To check whether a robot's blade is centred, a technician drops a pin through a hole in a fixture into a matching hole in the blade below.

- Pin: bought ground dowel, 3.175 mm in diameter and 50.8 mm long. This part is its grip.
- The pin passes up to 16 mm of fixture, and the blade can lie 22.3 mm further on. At least 40 mm of pin must stay free.
- The grip comes to rest on the fixture, in places on a bar only 6.35 mm wide, and must never follow the pin through its 3.6 mm hole.
- Used with clean-room gloves, by its own weight and a light touch; wiped with isopropanol.
- The pin must not come loose or change its reach.
- 40 a year.

A disc 25 mm across and 10 mm high is easy to pick up in gloves and far too large for the hole. It is turned from 303 stainless, which cuts well and needs no coating that could wear off. Both rims have 0.8 mm chamfers, so they don't cut gloves.

The pin is pressed into a 3.16 mm reamed seat, about 0.015 mm under its size; no glue or screw is needed. The seat is 7 mm deep, and the 3 mm drill before the reamer goes 0.5 mm deeper. The step between them is only 0.08 mm wide, less than the chamfer on the pin's end, so it can't stop the pin. A sleeve 43.8 mm long, slipped over the pin, stops the press instead, so every knob gives the same reach: 50.8 − 7 = 43.8 mm. After 16 mm of fixture, 27.8 mm is left, which is 5.5 mm more than the blade needs at its lowest.

The model, in CadQuery:

```python
"""Pin knob."""

import cadquery as cq

REAM_SHORT = 0.5
KNOB_D = 25
KNOB_H = 10
KNOB_CHAMFER = 0.8
KNOB_HOLE_D = 3.16
KNOB_HOLE_DEPTH = 7


knob = (
    cq.Workplane("XY")
    .circle(KNOB_D / 2)
    .extrude(KNOB_H)
    .edges("%CIRCLE")
    .chamfer(KNOB_CHAMFER)
)

# Reamed hole in the top face, with the drilled hole beyond.
knob = knob.faces(">Z").workplane().hole(KNOB_HOLE_D, KNOB_HOLE_DEPTH)
knob = knob.faces(">Z").workplane().hole(round(KNOB_HOLE_D), KNOB_HOLE_DEPTH + REAM_SHORT)

result = knob
```
